A robot joint needs a body that holds motor and reducer and joins the next link at its side. Datum: joint axis and the reducer's seat face.

- Reducer below the face: 110 mm across, ending 34 mm down; pilot 85 x 3 mm; twelve M4 on a 102 mm circle.
- Output seal: 112 mm outside, 28 to 32 mm down.
- Motor bearing 52 x 7 mm, from 6.5 mm up.
- Motor unit: 90 mm spigot, 108 mm flange seated 16.5 mm up; four M4 studs at 49.5 mm radius.
- Side link: axis 26 mm up, seam face 75.35 mm out; 98 mm spigot, 13 mm long, with twelve radial M4 threads 5.25 mm inside the face.
- Seam cover: on a neck 113 mm across and 10.5 mm long, a 1.5 mm thick ring, and a rubber band or collar over the other 9 mm.
- Cable: 4.5 mm, from the motor's room out through the side link.
- Cap: meets a cylinder of 152 mm radius lying across the joint, centred 196 mm up and 48 mm away from the link.
- 150 N·m torque, 180 N·m tilting.
- Grease stays with the reducer.
- 180 a year.

The body is a barrel with a side port, full of bores that must agree. I sand-cast it in A356 and machine only the seats; 180 a year don't repay a die.

The barrel is 118 mm outside. That leaves 4 mm of wall round the motor's 110 mm room and 3.8 mm round the reducer. A web between the two carries both: reducer below, motor above, bearing in the middle. Its threads are all blind, so grease can't climb through them, and the studs stand midway between reducer screws.

The port is cored open above the web for cables. Below it, 4.3 mm of metal shuts the gear chamber off from the port's cored room.

The neck is turned to 113 mm and has twelve countersunk holes. At 150 N·m each screw takes 150 / (12 x 0.049) = 255 N. A 5 mm blend joins port and barrel.

The model, in build123d:

```python
"""Large housing. z is the joint's axis, with the reducer's output at -z and the side port at +x.
The origin lies on the port's axis, 26 mm above the reducer's seat face."""

from build123d import *

SHOULDER_OFFSET = 135.85  # axis 1 to the upper tube
PITCH = {2: 0.4, 3: 0.5, 4: 0.7, 5: 0.8, 6: 1, 8: 1.25, 12: 1.75}
CLEAR = {2: 2.4, 3: 3.4, 4: 4.5, 5: 5.5, 6: 6.6, 8: 9}
LEAD_IN = 0.5
SEAM_GAP = 0.5  # between a housing and the link that it turns
SEAM_SINK = 0.2  # a countersunk head lies this far under the neck
CAST_STOCK = 1.5
LIP_T = 2  # under the front bearing
FLOAT = 0.02  # the front bearing's retaining compound sets once the gear has centred the shaft


class LARGE:
    """Axes 1 to 3."""
    name = "Large"
    barrel_d, port_d, blend_r, end_z = 118, 116, 5, -60
    seam_z = end_z - SEAM_GAP
    port_x = SHOULDER_OFFSET + seam_z
    rim_centre, rim_r = (-48, 170), 152  # the cap's rim sweeps up toward the port
    cap_top, cap_tilt, cap_taper, cap_edge_r, cap_wall, bead_h = 64, 10, 0.04, 7, 2.5, 4
    cap_angles, cap_screw_r, cap_m, cap_boss_d = (45, 135, 225, 315), 49.5, 4, 10.6
    label, label_window = (32, 24), None  # width and height
    neck_d, neck_l, band_d = 113, 10.5, 117
    # the inside of the joint
    spigot_d, spigot_play, spigot_l, spigot_bore, port_core_d = 98, 0.08, 13, 87, 94
    seam_m, seam_count, seam_screw_l = 4, 12, 16
    cavity_d, web_z, seat_z, lip_d = 110, -9.5, -26, 48
    gear_size, gear_d, gear_l, gear_pilot_d, gear_pilot_l, gear_ring_t, gear_tilt = 25, 110, 40, 85, 3, 23, 258
    gear_m, gear_count, gear_pcd, gear_turn, gear_screw_l = 4, 12, 102, 0, 30
    output_z, output_d, output_pcd, output_recess, output_screw_l = -60, 86, 77, 6, 16
    flex_d, wave_hub_d, wave_hub_t, wave_pcd = 63, 46, 23, 32
    seal_d, seal_seat_d, seal_t, shoulder_t, shaft_seal_d = 104, 112, 4, 2, 23
    front_bearing, rear_bearing, tube_bearing = (40, 52, 7), (25, 37, 7), (17, 26, 5)
    front_z, nose_z, rear_z, shaft_bore = -19.5, -23, 13.5, 20
    clip_groove_d, clip_t, clip_w, clip_lug, clip_lug_w, clip_gap, clip_hole = 23.9, 1.2, 3, 4.4, 4, 4.2, 2  # DIN 471, 25 x 1.2
    stator_d, stator_bore, stack_l, stack_z, winding_h, winding_rim, rotor_bore = 85, 63, 13, -6, 5.5, 2.2, 51
    can_d, can_top, can_flange_d, can_flange_t, cap_post_h, cap_post_stud = 90, 23, 108, 4, 45, 10
    tube_bore, star_r, claws, encoder_d, post_r, arm_w, brake_angle = 14, 24, 8, 41, 36, 9, 180
    board_d, board_hole, notch_x, notch_w, board_turn = 92, 22, 36, 14, 180
    lead_at, lead_d, window, window_at, brake_lead_x, reader_plug = (0, 36), 1.8, (13, 12), 34, 9, (31, 13)
    bus_d, riser_x, tie_r, plug_r, plug_up = 4.5, 50.5, 15.5, 21, 3
    rated, peak, slip = 108, 150, 2.5  # N m: the reducer's largest average torque, the controller's limit, and at the motor what the brake holds


UP = (Align.CENTER, Align.CENTER, Align.MIN)
DOWN = (Align.CENTER, Align.CENTER, Align.MAX)
FLIP = Rot(180, 0, 0)
ALONG_X = Rot(0, 90, 0)


def half_section(*corners):
    """The half section of a round piece, from corners (diameter, z) or (diameter, z, chamfer)."""
    points, spots = [], [Vector(c[0] / 2, 0, c[1]) for c in corners]
    for k, (corner, spot) in enumerate(zip(corners, spots)):
        neighbours = (spots[k - 1], spots[(k + 1) % len(spots)])
        points += [spot + (n - spot).normalized() * corner[2] for n in neighbours] if len(corner) > 2 else [spot]
    return Face(Wire.make_polygon(points))


def around(radius, angles, z=0.0):
    """Places on a circle, with x pointing outward."""
    return [Rot(0, 0, angle) * Pos(radius, 0, z) for angle in angles]


def evenly(count, first=0.0):
    return [first + 360 * k / count for k in range(count)]


def radially(radius, angles, z):
    """Places on a round face, with z pointing outward."""
    return [place * ALONG_X for place in around(radius, angles, z)]


def drill(places, diameter, depth):
    with Locations(*places):
        Cylinder(diameter / 2, depth, align=DOWN, mode=Mode.SUBTRACT)


def tap_blind(places, m, depth):
    drill(places, m, depth)
    drill(places, m - PITCH[m], depth + 2 * PITCH[m])


def ring(outside, inside, low, high):
    with BuildPart() as part:
        revolve(half_section((inside, low), (outside, low), (outside, high), (inside, high)), Axis.Z)
    return part.part


def seam_spots(j, diameter):
    """The screws of a seam, about a port whose face is z = 0 and whose neck lies below it."""
    return radially(diameter / 2, evenly(j.seam_count, 180 / j.seam_count), -j.neck_l / 2)


def countersink_d(j):
    """For ISO 10642."""
    return 2.24 * j.seam_m + 2 * SEAM_SINK


def port_face(j):
    return Pos(j.port_x, 0, 0) * ALONG_X


def gear_spots(j, z):
    return around(j.gear_pcd / 2, evenly(j.gear_count, j.gear_turn), z)


def floor_z(j):
    """Of the motor's room: level with the top of the front bearing."""
    return j.front_z + j.front_bearing[2]


def thread_depth(j, reach):
    """Of a blind thread for a screw that reaches so far into it."""
    return reach + 2 * PITCH[j.seam_m]


def output_top(j):
    """Of the output flange, and the floor of its seal's seat in the housing."""
    return j.output_z + j.output_recess


def cap_spots(j, z):
    return around(j.cap_screw_r, j.cap_angles, z)


def tee(j, below=0.0, beyond=0.0):
    """The skin of a housing: a barrel and a side port, blended into each other."""
    with BuildPart() as part:
        Cylinder(j.barrel_d / 2, 1.6 * j.barrel_d, rotation=(0, 0, 180))
        with Locations(ALONG_X):
            Cylinder(j.port_d / 2, j.port_x + beyond, align=UP)
        fillet(part.edges().filter_by(GeomType.BSPLINE), j.blend_r)
        split(bisect_by=Plane.XY.offset(j.end_z - below))
    return part.part


def above_rim(j, lift=0.0):
    """All that lies more than lift above the housing's rim."""
    with BuildPart() as part:
        with Locations(Pos(j.rim_centre[0], 0, j.rim_centre[1]) * Rot(90, 0, 0)):
            Cylinder(j.rim_r - lift, 1.5 * j.barrel_d)
    return part.part


def port_room(j, beyond=0.0):
    """The cored room in the port. It opens into the barrel above the web; the gear's chamber stays shut."""
    with BuildPart() as part:
        with Locations(Pos(j.front_bearing[1] / 2, 0, 0) * ALONG_X):
            Cylinder(j.port_core_d / 2, j.port_x + beyond - j.front_bearing[1] / 2, align=UP)
        drill([Pos(0, 0, j.web_z + CAST_STOCK)], j.barrel_d + 1, j.barrel_d)
    return part.part


def cut_neck(j, face):
    """Turns the neck for band and ring, bores the port, and sinks the screws of the seam."""
    add(face * ring(j.barrel_d + 4, j.neck_d, -j.neck_l, 1), mode=Mode.SUBTRACT)
    add(face * port_bore(j), mode=Mode.SUBTRACT)
    spots = [face * spot for spot in seam_spots(j, j.neck_d)]
    drill(spots, CLEAR[j.seam_m], (j.neck_d - j.spigot_d) / 2 + 1)
    with Locations(*[spot * Pos(0, 0, 1.3) for spot in spots]):
        Cone(0, countersink_d(j) / 2 + 1.3, countersink_d(j) / 2 + 1.3, align=DOWN, mode=Mode.SUBTRACT)


def port_bore(j):
    with BuildPart() as part:
        revolve(half_section((0, 0), (0, -j.spigot_l - 1), (j.spigot_d, -j.spigot_l - 1), (j.spigot_d, -LEAD_IN), (j.spigot_d + 2 * LEAD_IN, 0)), Axis.Z)
    return part.part


def housing_bores(j):
    """From the output up: the seal's seat, gear chamber, the gear's pilot, lip, bearing seat, the pilot for the motor can, and the motor's room."""
    mouth, seat = j.gear_d + 0.4, j.front_bearing[1] + FLOAT
    return ((0, j.end_z), (j.seal_seat_d + 2 * LEAD_IN, j.end_z), (j.seal_seat_d, j.end_z + LEAD_IN), (j.seal_seat_d, output_top(j)), (mouth, output_top(j)),
            (mouth, j.seat_z), (j.gear_pilot_d, j.seat_z, LEAD_IN), (j.gear_pilot_d, j.front_z - LIP_T),
            (j.lip_d, j.front_z - LIP_T), (j.lip_d, j.front_z), (seat, j.front_z), (seat, floor_z(j), LEAD_IN), (j.can_d, floor_z(j)), (j.can_d, j.web_z, 0.3),
            (j.cavity_d, j.web_z), (j.cavity_d, j.barrel_d), (0, j.barrel_d))


j = LARGE

with BuildPart() as part:
    add(tee(j))
    add(above_rim(j), mode=Mode.SUBTRACT)
    revolve(half_section(*housing_bores(j)), Axis.Z, mode=Mode.SUBTRACT)
    add(port_room(j), mode=Mode.SUBTRACT)
    cut_neck(j, port_face(j))
    tap_blind([spot * FLIP for spot in gear_spots(j, j.seat_z)], j.gear_m, thread_depth(j, j.gear_screw_l - j.gear_ring_t))
    tap_blind(cap_spots(j, j.web_z), j.cap_m, thread_depth(j, j.cap_post_stud - j.can_flange_t))

result = part.part
```
